Two of these pistons work in the 80 mm bore of a welding gun's air cylinder, so 120 are needed a year. Air at 5.2 bar pushes each with up to 2,610 N, at 300 mm/s. In front stands the flat end of a 32 mm rod; an M16 x 1.5 thread passes through the piston and clamps it from behind, by a 22 mm shoulder or a 24 mm hexagon nut, with 8 mm between the clamping faces. The cylinder allows 15 mm of length. A rubber ring, 52 to 72 mm across, is bonded to the back as an end stop, and on one of the two to the front as well. The seals are O-rings: 74 x 3.5 mm in the bore and 17 x 2 mm at the rod's end.

Metal must not touch the bore, so the body is 79.4 mm and only the O-ring and a PTFE wear band reach the wall. Both grooves have to fit in 15 mm: the ring's is centred 4.5 mm from the front and the band's 11 mm.

The middle needs only the 8 mm web that is clamped. A recess of 46 mm in the back leaves room for a socket on the nut, and the rim outside it gives the rubber ring a flat seat. The push reaches the rod over a ring from 21 to 31 mm. Through one of the two, another piston's push passes as well, which makes 4,780 / 397 = 12 MPa; aluminium bears that easily. The back is pressed harder: between the chamfers the 22 mm shoulder bears only from 17 to 21 mm, on 119 mm², and the clamping force adds to the other piston's 2,420 N. So the thread is tightened to 30 N m only, with thread locker. That clamps with about 30 / (0.2 x 0.016) = 9,400 N and makes (9,400 + 2,420) / 119 = 99 MPa, where 6061-T6 yields at 240 MPa. The 200 N m that is usual for an M16 screw would crush the web.

The bore through the web would leak along the thread, so the front face has a shallow seat for the small O-ring. I turn the piston from 6061 bar for low moving mass, and hard anodise it against wear.

The part in FreeCAD (millimetres):

```python
"""Piston."""

import FreeCAD as App
import Part
from FreeCAD import Vector

SLIP, LEAD = 0.05, 0.5  # running play or glue line, lead-in chamfer
M16_FINE = (16, 1.5)
END_PLAY = 0.2
BORE = 80
PISTON_PLAY = 0.6
BORE_RING = (74, 3.5)
FACE_RING = (17, 2)
SQUEEZE, GROOVE_ROOM = 0.85, 1.35  # depth and width of an O-ring's groove, in cords
PISTON_L, PISTON_RING, PISTON_BAND, PISTON_WEB, RECESS_D, WEAR_BAND = 15, 4.5, 11, 8, 46, (4, 1.55)  # the band: width, thickness


def half_section(corners):
    """The face of a turned shape about z: corners (diameter, z), or (diameter, z, chamfer)."""
    points = []
    for before, corner, after in zip(corners[-1:] + corners, corners, corners[1:] + corners[:1]):
        here = Vector(corner[0] / 2, 0, corner[1])
        if len(corner) == 3:
            points += [here + (Vector(c[0] / 2, 0, c[1]) - here).normalize() * corner[2] for c in (before, after)]
        else:
            points.append(here)
    return Part.Face(Part.makePolygon(points + points[:1]))


def turn(corners):
    return half_section(corners).revolve(Vector(0, 0, 0), Vector(0, 0, 1), 360)


def groove(d0, d1, z, width):
    return turn([(d0, z - width / 2), (d1, z - width / 2), (d1, z + width / 2), (d0, z + width / 2)])


def outer_ring_groove(ring, bore, z):
    return groove(bore - 2 * SQUEEZE * ring[1], bore + 1, z, GROOVE_ROOM * ring[1])


FACE_RING_DEPTH = 0.8 * FACE_RING[1]


def band_seat(bore):
    return bore - SLIP - 2 * WEAR_BAND[1]


bore = BORE
seal = BORE_RING

d, gland = bore - PISTON_PLAY, FACE_RING[0] + 2 * FACE_RING[1] + 0.2
part = turn([
    (gland, 0), (d, 0, LEAD), (d, -PISTON_L, LEAD), (RECESS_D, -PISTON_L, LEAD),
    (RECESS_D, -PISTON_WEB), (M16_FINE[0], -PISTON_WEB, LEAD), (M16_FINE[0], -FACE_RING_DEPTH), (gland, -FACE_RING_DEPTH),
])
part = part.cut(outer_ring_groove(seal, bore, -PISTON_RING))
part = part.cut(groove(band_seat(bore), bore, -PISTON_BAND, WEAR_BAND[0] + END_PLAY))

result = part
Part.show(result)
```
